Datum: underside of the servo housing, x from mid-length.
- Job: middle section of the housing, between covers that meet it at z 4 and z 29.5. The housing is 40.7 x 20 mm under the top cover's mounting ears, at z 31.8, and tapers to 40.2 x 19.5 mm at z 4. It carries motor, gears and sensor.
- Motor, x -10: 17 mm can, face at z 24.6, 5 mm boss, M1.6 threads at y ±6, 1.6 mm locating hole 6 mm outboard. Its 4.1 mm pinion reaches z 28.9.
- First wheel, x -1: 15.1 mm across, drops from above to z 27.7 into that pinion. Its pin stands in a 4 mm bush.
- Second gear, x -10.3: turns on a fixed 2 mm pin above z 33.4; below, it is hollow, 8.2 mm inside, down to z 29.1.
- Output bearing, x 10: 6 mm bore, z 29.3 to 31.8, 226 N sideways. A 12 mm potentiometer, face at z 25.1, drives up through it.
- Four 2 mm screws pass at x ±17.9, y ±7.7.
- Potentiometer fixing: a 2 mm thread-forming screw at x 3.4, y 4.6 holds it by its back, z 20.6. A 1.2 mm square lug on its face, at x 14.9, stops it turning.
- Control board, 31 x 17 mm, upper face at z 5.6: needs a ledge over each long edge.
- Lead's rubber grommet, neck 5.7 x 3 mm: in the +x end wall, centred at z 4.3, shared with the bottom cover.
- 30,000 a year.

One deck has to locate every axis, so I mould deck and walls together in PA6-GF30, which is stiff enough for 1 mm walls.

The motor pinion and the second gear's pin almost share an axis. A hollow post 7.6 mm across covers the pinion and narrows to 5 mm to hold the pin inside the gear. A round well, 0.15 mm clear of the first wheel, opens the post's side so that the wheel drops in.

The motor boss sits in a closed 5.04 mm pilot, which sets the first mesh. A dowel enters the locating hole.

The output bearing slides on a 5.98 mm spigot with a 3.7 mm bore for the potentiometer drive. At its foot, 226 N x 1.25 mm over a section modulus of 17.8 mm³ gives 16 MPa. A cone and three ribs spread this into a deck 2.3 mm thick there.

The screw passages are 25.5 mm long, so two tapered core pins meet at z 17.

The model, in CadQuery:

```python
"""Middle case."""

from math import cos, radians, sin, tan
import cadquery as cq

CASE_L, CASE_W, CASE_R = 40.7, 20, 0.8  # widest at the underside of the ears
LOWER_SEAM, UPPER_SEAM, SEAM_BREAK = 4, 29.5, 0.2
DRAFT = 0.5
INNER_DRAFT = 1
SHUT_DRAFT = 3
EAR_Z = 31.8
WALL = 1
ROOF_Z = 40.3
LIP_T, LIP_H, LIP_PLAY, LIP_SIDE_L, LIP_END_L = 0.8, 0.7, 0.05, 29, 9.4
DECK_UNDER, DECK_Z = 26.1, 27.4
DECK_RIB_T, DECK_RIB_H, SPIGOT_BORE = 1.2, 1.5, 3.7  # a cone and three ribs brace the spigot of the lower bearing
SCREW_X, SCREW_Y, PILLAR_R = 17.9, 7.7, 2.05
PASSAGE_D = 2.2
PASSAGE_WAIST_Z = 17
WEB_X, WEB_T, WEB_Z = -0.7, 1.1, 15  # wall between motor and potentiometer
LEDGE_X = 12.8
LEDGE_W = 1.3
RIB_Y = 8.35
RIB_T = 2


class Gear:
    def __init__(self, module, teeth, shift):
        self.module, self.teeth, self.shift = module, teeth, shift

    @property
    def pitch_r(self):
        return self.module * self.teeth / 2

    @property
    def tip_r(self):
        return self.pitch_r + self.module * (1 + self.shift)


PINION_0, WHEEL_1 = Gear(0.3, 11, 0.4), Gear(0.3, 49, -0.4)
PINION_2, WHEEL_3 = Gear(0.3, 13, 0.45), Gear(0.3, 49, -0.45)
PINION_3, WHEEL_4 = Gear(0.5, 11, 0.25), Gear(0.5, 33, -0.25)
OUTPUT_X = 10
CENTRE_X = OUTPUT_X - WHEEL_4.pitch_r - PINION_3.pitch_r
END_X = CENTRE_X - WHEEL_3.pitch_r - PINION_2.pitch_r
MOTOR_X = CENTRE_X - WHEEL_1.pitch_r - PINION_0.pitch_r
END_PLAY, GEAR_GAP, BREAK, LEAD_IN, SMALL_LEAD_IN = 0.1, 0.4, 0.1, 0.3, 0.2
FACE_0 = 2.2
FACE_1 = 1
FACE_2 = 1.2
FACE_4 = 4.8
HAT_WEB = 2.2
PIN_D = 2
CENTRE_PIN_L = 14.8
END_PIN_L = 9.8
PIN_RELIEF_D = 2.3
BUSH_D, BUSH_L, BUSH_BOSS_D, BUSH_PROUD = 4, 1.8, 6.2, 0.2
BUSH_PRESS, PIN_PRESS = 0.04, 0.02
POST_D, POST_HEAD_D, POST_ROOF_T = 7.6, 5, 1.1  # the post houses the motor pinion and carries the end pin
WELL_GAP, WELL_R = 0.15, 0.3  # the post and the spigot's cone are cut back, so that the first wheel drops straight down its pin
GEAR_1_Z = DECK_Z + BUSH_PROUD + END_PLAY
WHEEL_2_Z = GEAR_1_Z + FACE_1 + GEAR_GAP
GEAR_3_Z = WHEEL_2_Z + FACE_2 + GEAR_GAP
WHEEL_4_Z = GEAR_3_Z + END_PLAY
WHEEL_3_Z = WHEEL_4_Z + FACE_4 + GEAR_GAP
HAT_TOP = WHEEL_3_Z - GEAR_GAP
PINION_2_Z = HAT_TOP - HAT_WEB
PINION_0_Z = GEAR_1_Z + FACE_1 + 2 * END_PLAY - FACE_0
WINDOW_Z = PINION_0_Z + FACE_0 + GEAR_GAP
PINS_TOP = ROOF_Z - END_PLAY
BEARING_BORE = 6
BEARING_W = 2.5
SPIGOT_PLAY = 0.02
OUTPUT_Z = 29.3
DECK_SHOULDER_D = 6.9
RELIEF_H = 0.3
MOTOR_L = 19
MOTOR_Z = 24.6
MOTOR_BOSS_D = 5
MOTOR_SCREW_Y = 6
MOTOR_SCREW_Z = 26
MOTOR_PAD_D = 5.6
MOTOR_HOLE_D = 1.8
MOTOR_SINK_D = 3.5
MOTOR_PLAY = 0.04
DOWEL_R = 6
DOWEL_D = 1.5
DOWEL_H = 1
DOWEL_RIB_T = 2
POT_Z, POT_D, POT_H, POT_BUSH_D, POT_BUSH_H, POT_PLAY = 25.1, 12, 4.5, 4, 2.2, 0.1  # the deck is thicker over it
POT_LUG_R, POT_LUG_W, POT_LUG_H, POT_RING_H = 4.9, 1.2, 1, 2
POT_SCREW_R = 8
POT_SCREW_ANGLE = 145
POT_BOSS_D = 4.2
POT_NIP = 0.1
BOARD_T = 0.8
BOARD_Z = MOTOR_Z - MOTOR_L - BOARD_T
POT_BACK, POT_SEAT_TOP = POT_Z - POT_H, POT_Z + POT_BUSH_H + END_PLAY
SLOT_Z = OUTPUT_Z + BEARING_W + RELIEF_H
PILOT_D = 1.7
LEAD_Z = 4.3
GROMMET_NECK = (5.7, 3)
NECK_SQUEEZE = 0.3
CORNERS = [(sx * SCREW_X, sy * SCREW_Y) for sx in (-1, 1) for sy in (-1, 1)]
MOTOR_SCREWS = [(MOTOR_X, side * MOTOR_SCREW_Y) for side in (-1, 1)]
POT_SCREW = (OUTPUT_X + POT_SCREW_R * cos(radians(POT_SCREW_ANGLE)), POT_SCREW_R * sin(radians(POT_SCREW_ANGLE)))


def level(z):
    return cq.Workplane("XY", origin=(0, 0, z))


def case_size(z, inset=0):
    """Length and width of the case at a height under the ears, measured inset from its skin."""
    less = 2 * (inset + (EAR_Z - z) * tan(radians(DRAFT)))
    return CASE_L - less, CASE_W - less


def case_outline(z):
    length, width = case_size(z)
    r = CASE_R - (CASE_W - width) / 2
    return level(z).rect(length - 2 * r, width - 2 * r).offset2D(r)


def room(seam, z, inset, pillar_r, angle):
    """The drafted room inside a wall from a seam to the height z, less the four corner pillars of the screws."""
    root_r = pillar_r + abs(z - seam) * tan(radians(angle))
    pillars = (
        level(z)
        .rarray(2 * (SCREW_X + root_r), 2 * (SCREW_Y + root_r), 2, 2)
        .rect(2 * root_r, 2 * root_r)
        .offset2D(root_r)
        .extrude(seam - z, taper=angle)
    )
    return level(seam).rect(*case_size(seam, inset)).extrude(z - seam, taper=angle).cut(pillars)


def lips(seam):
    """The lips that stand inside the wall of the next moulding, between its pillars."""
    length, width = case_size(seam, WALL + LIP_PLAY + LIP_T / 2)
    sides = level(seam).pushPoints([(0, -width / 2), (0, width / 2)]).rect(LIP_SIDE_L, LIP_T)
    ends = level(seam).pushPoints([(-length / 2, 0), (length / 2, 0)]).rect(LIP_T, LIP_END_L)
    return sides.extrude(LIP_H, taper=SHUT_DRAFT).union(ends.extrude(LIP_H, taper=SHUT_DRAFT))


def peg(x, y, z0, z1, d, angle=DRAFT):
    """A drafted round boss or core pin, d across at z0 and slimmer toward z1."""
    height = abs(z1 - z0)
    foot, way = cq.Vector(x, y, z0), cq.Vector(0, 0, 1 if z1 > z0 else -1)
    if angle:
        body = cq.Solid.makeCone(d / 2, d / 2 - height * tan(radians(angle)), height, foot, way)
    else:
        body = cq.Solid.makeCylinder(d / 2, height, foot, way)
    return cq.Workplane(obj=body)


def lead_in(x, y, z, d, way, size=LEAD_IN):
    """The 45 degree mouth of a hole that runs from z in that way."""
    return peg(x, y, z, z + way * 1.5 * size, d + 2 * size, 45)


def pinion_room():
    """The core pin that forms the motor's pilot, closed all round, and hollows the post above it."""
    return (
        peg(MOTOR_X, 0, MOTOR_Z, DECK_Z, MOTOR_BOSS_D + MOTOR_PLAY)
        .union(peg(MOTOR_X, 0, DECK_Z, WINDOW_Z, MOTOR_BOSS_D - 2 * END_PLAY, SHUT_DRAFT))
        .union(lead_in(MOTOR_X, 0, MOTOR_Z, MOTOR_BOSS_D, 1, SMALL_LEAD_IN))
    )


def wheel_well():
    """The way of the first wheel down to the deck, which opens the post's window."""
    well = peg(CENTRE_X, 0, DECK_Z, HAT_TOP, 2 * (WHEEL_1.tip_r + WELL_GAP), -DRAFT)
    return well.faces("<Z").edges().fillet(WELL_R)


def grommet_notch():
    """The grommet's notch, from the lower seam up."""
    return (
        level(LOWER_SEAM)
        .center(CASE_L / 2, 0)
        .rect(4 * WALL, GROMMET_NECK[0] - NECK_SQUEEZE)
        .extrude(LEAD_Z + (GROMMET_NECK[1] - NECK_SQUEEZE) / 2 - LOWER_SEAM, taper=DRAFT)
    )


def spigot():
    """The spigot of the lower bearing on its cone."""
    return (
        peg(OUTPUT_X, 0, OUTPUT_Z, DECK_Z, DECK_SHOULDER_D, -45)
        .union(peg(OUTPUT_X, 0, OUTPUT_Z, OUTPUT_Z + BEARING_W - END_PLAY, BEARING_BORE - SPIGOT_PLAY, 0))
        .faces(">Z")
        .edges()
        .chamfer(LEAD_IN)
        .edges("%CIRCLE")
        .filter(lambda e: abs(e.Center().z - OUTPUT_Z) < BREAK and e.radius() < BEARING_BORE / 2)
        .fillet(BREAK)
    )


post_top = PINION_2_Z - END_PLAY
waist = PASSAGE_D + 2 * tan(radians(DRAFT)) * (PASSAGE_WAIST_Z - LOWER_SEAM)
case = (
    case_outline(UPPER_SEAM)
    .extrude(LOWER_SEAM - UPPER_SEAM, taper=DRAFT)
    .faces("<Z")
    .edges()
    .chamfer(SEAM_BREAK / 2)
    .cut(grommet_notch())
)

# above the deck: lips, the post and the spigot of the lower bearing
cross_rib = level(DECK_Z).center(OUTPUT_X, 0).rect(DECK_RIB_T, CASE_W - 2 * WALL)
end_rib = (
    level(DECK_Z)
    .center(OUTPUT_X, 0)
    .rect(CASE_L / 2 - WALL - OUTPUT_X, DECK_RIB_T, centered=(False, True))
)
case = (
    case.cut(room(UPPER_SEAM, DECK_Z, WALL + LIP_PLAY + LIP_T, PILLAR_R, SHUT_DRAFT))
    .union(lips(UPPER_SEAM))
    .union(peg(END_X, 0, DECK_Z, WINDOW_Z + POST_ROOF_T, POST_D, INNER_DRAFT))
    .union(peg(END_X, 0, WINDOW_Z, post_top, POST_HEAD_D, INNER_DRAFT))
    .union(spigot())
    .union(cross_rib.extrude(DECK_RIB_H, taper=INNER_DRAFT))
    .union(end_rib.extrude(DECK_RIB_H, taper=INNER_DRAFT))
    .cut(wheel_well())
)

# below the deck: the motor's seat, its wall, the potentiometer's seat and the board's ledges
case = case.cut(room(LOWER_SEAM, DECK_UNDER, WALL, PILLAR_R, DRAFT))
case = case.union(peg(END_X, 0, DECK_UNDER, MOTOR_Z, POST_D))
for x, y in MOTOR_SCREWS:
    case = case.union(peg(x, y, DECK_UNDER, MOTOR_Z, MOTOR_PAD_D))
dowel_rib = (
    level(DECK_UNDER)
    .center(WALL - CASE_L / 2, 0)
    .rect(CASE_L / 2 + END_X, DOWEL_RIB_T, centered=(False, True))
    .extrude(MOTOR_Z - DECK_UNDER, taper=DRAFT)
) if False else (
    level(DECK_UNDER)
    .center((WALL - CASE_L) / 2, 0)
    .rect(CASE_L / 2 + END_X, DOWEL_RIB_T, centered=(False, True))
    .extrude(MOTOR_Z - DECK_UNDER, taper=DRAFT)
)
dowel = (
    peg(MOTOR_X - DOWEL_R, 0, MOTOR_Z, MOTOR_Z - DOWEL_H, DOWEL_D)
    .faces("<Z")
    .edges()
    .chamfer(LEAD_IN)
)
web = (
    level(DECK_UNDER)
    .center(WEB_X, 0)
    .rect(WEB_T, CASE_W - WALL)
    .extrude(WEB_Z - DECK_UNDER, taper=DRAFT)
)
ledges = (
    level(DECK_UNDER)
    .pushPoints([(LEDGE_X, -RIB_Y), (LEDGE_X, RIB_Y)])
    .rect(LEDGE_W, RIB_T)
    .extrude(BOARD_Z + BOARD_T - DECK_UNDER, taper=DRAFT)
)
case = (
    case.union(dowel_rib)
    .union(dowel)
    .union(peg(CENTRE_X, 0, DECK_UNDER, MOTOR_Z, BUSH_BOSS_D))
    .union(web)
    .union(ledges)
    .union(peg(OUTPUT_X, 0, DECK_UNDER, POT_Z - POT_RING_H, POT_D + 2 * WALL))
    .union(peg(*POT_SCREW, DECK_UNDER, POT_BACK + POT_NIP, POT_BOSS_D))
    .cut(peg(OUTPUT_X, 0, POT_BACK, POT_Z, POT_D + 2 * POT_PLAY))
)

# holes
lug_slot = (
    level(POT_Z)
    .center(OUTPUT_X + POT_LUG_R, 0)
    .rect(POT_LUG_W + POT_PLAY, POT_LUG_W + POT_PLAY)
    .extrude(POT_LUG_H + POT_PLAY, taper=DRAFT)
)
case = (
    case.cut(pinion_room())
    .cut(peg(END_X, 0, post_top, PINS_TOP - END_PIN_L, PIN_D - PIN_PRESS, 0))
    .cut(lead_in(END_X, 0, post_top, PIN_D, -1, SMALL_LEAD_IN))
    .cut(peg(CENTRE_X, 0, DECK_Z, DECK_Z + BUSH_PROUD - BUSH_L, BUSH_D - BUSH_PRESS, 0))
    .cut(lead_in(CENTRE_X, 0, DECK_Z, BUSH_D, -1, SMALL_LEAD_IN))
    .cut(peg(CENTRE_X, 0, DECK_Z, PINS_TOP - CENTRE_PIN_L, PIN_RELIEF_D))
    .cut(peg(OUTPUT_X, 0, POT_Z, POT_SEAT_TOP, POT_BUSH_D + 2 * POT_PLAY))
    .cut(peg(OUTPUT_X, 0, POT_SEAT_TOP, SLOT_Z, SPIGOT_BORE, -DRAFT))
    .cut(lead_in(OUTPUT_X, 0, OUTPUT_Z + BEARING_W - END_PLAY, SPIGOT_BORE, -1, SMALL_LEAD_IN))
    .cut(lug_slot)
    .cut(peg(*POT_SCREW, POT_BACK, DECK_Z, PILOT_D, 0))
    .cut(lead_in(*POT_SCREW, POT_BACK + POT_NIP, PILOT_D, 1, SMALL_LEAD_IN))
)
for x, y in MOTOR_SCREWS:
    case = case.cut(peg(x, y, DECK_Z, MOTOR_SCREW_Z, MOTOR_SINK_D))
    case = case.cut(peg(x, y, DECK_Z, MOTOR_Z, MOTOR_HOLE_D, 0))
for x, y in CORNERS:
    case = case.cut(peg(x, y, LOWER_SEAM, PASSAGE_WAIST_Z, waist))
    case = case.cut(peg(x, y, PASSAGE_WAIST_Z, UPPER_SEAM, PASSAGE_D, -DRAFT))

result = case
```
